A robot vacuum rests its nose on one swivelling caster, and this part joins the roller to the swivel stem. Heights are from the floor, distances from the swivel axis. The steel stem is 4 mm thick with a 6 mm head from 17 to 18.2 high, and turns in a chassis sleeve that starts at a flat roof 26 high. The round well about it has a radius of 17.5 mm at the roof and 17.7 at its mouth, 8.5 high. The barrel roller, 16 mm across and 13 wide, runs on a loose 3 x 18 mm steel pin 8 high, trailing by 7. The load is about 10 N, plus knocks from thresholds 15 mm high at 0.3 m/s. Owners must get roller and pin out by hand to remove hair. Make 60,000 a year.

Snapping a steel pin in and out again and again needs a tough, springy plastic, so the fork is moulded in PA6. Each cheek has a keyhole open downward. Its seat is 3 mm and its throat 2.52 mm, so the pin must spread it by about 0.5 mm. The robot's weight presses the pin into the seat, never out of it.

A solid cheek would be too stiff for that by hand. A slit from the foot to nearly 20 mm high frees the front jaw, which springs aside, while the uncut rear jaw stays stiff. The keyholes stop short of the outer faces and hold the pin endwise.

The stem is pressed into a 3.92 mm hole, 7.7 mm long above its head. A ring 8.4 mm across bears on the roof. A round skirt of radius 16.6 nearly fills the well and keeps hair out. In front, two skids rise at 31 degrees from 3.5 mm above the floor and lift the roller onto a step.

The part in CadQuery (millimetres):

```python
"""Caster fork."""

from math import acos, atan2, cos, degrees, dist, radians, sin
import cadquery as cq

DRAFT = 0.6
WALL = 2


def polar(r, angle, centre=(0, 0)):
    return centre[0] + r * cos(radians(angle)), centre[1] + r * sin(radians(angle))


CASTER_R = 16.6
CASTER_ROOF_Z = 26
STEM_D = 4
STEM_Z = (17, 41)
TRAIL, CASTER_ROLLER_R, CASTER_ROLLER_W, CASTER_PIN, CHEEK_X = 7, 8, 13, (3, 18), 10.4
JAW_SLIT, JAW_ROOT_Z = (1.6, 1.2), 19  # the slit in each cheek: its widths at the foot and at the top


def hull(*circles):
    """The taut outline round circles (y, z, r), which are given counter-clockwise."""
    pairs = list(zip(circles, circles[1:] + circles[:1]))
    normals = [degrees(atan2(b[1] - a[1], b[0] - a[0]) - acos((a[2] - b[2]) / dist(a[:2], b[:2]))) for a, b in pairs]
    wire = cq.Workplane("YZ").moveTo(*polar(circles[0][2], normals[-1], circles[0]))
    for (a, b), before, after in zip(pairs, normals[-1:] + normals, normals):
        middle = before + (after - before) % 360 / 2
        wire = wire.threePointArc(polar(a[2], middle, a), polar(a[2], after, a)).lineTo(*polar(b[2], after, b))
    return wire.close()


top, cheek = CASTER_ROOF_Z - 0.6, CASTER_ROLLER_W / 2 + 0.3

body = (
    cq.Workplane("XZ")
    .polyline([
        (CASTER_R, 10.5), (CASTER_R - 0.2, top), (4.2, top), (4.2, CASTER_ROOF_Z - 0.1), (0, CASTER_ROOF_Z - 0.1),
        (0, STEM_Z[0] + 1.2), (4, STEM_Z[0] + 1.2), (4.1, top - WALL), (CASTER_R - 1.7, top - WALL), (CASTER_R - 1.5, 10.5),
    ])
    .close()
    .revolve(360, (0, 0, 0), (0, 1, 0))
)
for rim, radius in ((CASTER_R - 0.2, 3), (CASTER_R - 1.7, 1.5)):
    body = body.edges("%CIRCLE").filter(lambda e: abs(e.radius() - rim) < 0.01).fillet(radius)

# cheeks
cheek_w, cheek_x = CHEEK_X - (cheek - 0.15), (CHEEK_X + cheek - 0.15) / 2
side_view = hull((-TRAIL, CASTER_ROLLER_R, 4), (0, top - 1.5, 0.5), (-TRAIL - 3.7, top - 1.5, 0.5)).extrude(15, both=True)
cheeks = (
    cq.Workplane("XY", origin=(0, 0, top - 1))
    .pushPoints([(cheek_x, -5), (-cheek_x, -5)])
    .rect(cheek_w, 20)
    .extrude(3 - (top - 1), taper=DRAFT)
)
body = body.union(side_view.intersect(cheeks))

webs = (
    cq.Workplane("XY", origin=(0, 0, top - 1.5))
    .pushPoints([(side * cheek_x, -(CASTER_R + TRAIL) / 2) for side in (1, -1)])
    .rect(cheek_w, CASTER_R - TRAIL)
    .extrude(10.5 - (top - 1.5), taper=DRAFT)
)
round_end = cq.Workplane("XY", origin=(0, 0, top - 1.5)).circle(CASTER_R - 1).extrude(10.5 - (top - 1.5), taper=DRAFT)
body = body.union(webs.intersect(round_end))

# skids that lift the roller onto a step
skid = (
    cq.Workplane("YZ")
    .polyline([(2, 3.5), (3.5, 3.5), (CASTER_R - 1.4, 10.5), (CASTER_R - 1.4, top - 2.5), (14, top - 1.5), (1.8, top - 1.5)])
    .close()
    .extrude(9, both=True)
)
ribs = (
    cq.Workplane("XY", origin=(0, 0, top - 1))
    .pushPoints([(4.4, 9), (-4.4, 9)])
    .rect(1.9, 20)
    .extrude(3 - (top - 1), taper=DRAFT)
)
body = body.union(skid.intersect(ribs))

# keyholes that open downward: the roller pulls out by hand with its pin, and the robot's weight presses it home
throat = CASTER_PIN[0] / 2 - 0.24
seat = (
    cq.Workplane("YZ")
    .center(-TRAIL, CASTER_ROLLER_R)
    .circle(CASTER_PIN[0] / 2)
    .extrude(CASTER_PIN[1] / 2 + 0.1, both=True)
)
mouth = (
    cq.Workplane("YZ")
    .polyline([(u - TRAIL, z) for u, z in ((-throat, CASTER_ROLLER_R), (-throat, 6.4), (-2, 3), (2, 3), (throat, 6.4), (throat, CASTER_ROLLER_R))])
    .close()
    .extrude(CASTER_PIN[1] / 2 + 0.1, both=True)
)
body = body.cut(seat.union(mouth))

# a slit up from the pin's seat frees each cheek's front jaw, which springs aside for the pin
slit_y = throat - JAW_SLIT[0] / 2 - TRAIL
slit = hull((slit_y, 2, JAW_SLIT[0] / 2), (slit_y, JAW_ROOT_Z, JAW_SLIT[1] / 2)).extrude(CHEEK_X + 0.1, both=True)
body = body.cut(slit)

stem_hole = cq.Workplane("XY", origin=(0, 0, STEM_Z[0])).circle((STEM_D - 0.08) / 2).extrude(CASTER_ROOF_Z - STEM_Z[0])
result = body.cut(stem_hole)
```
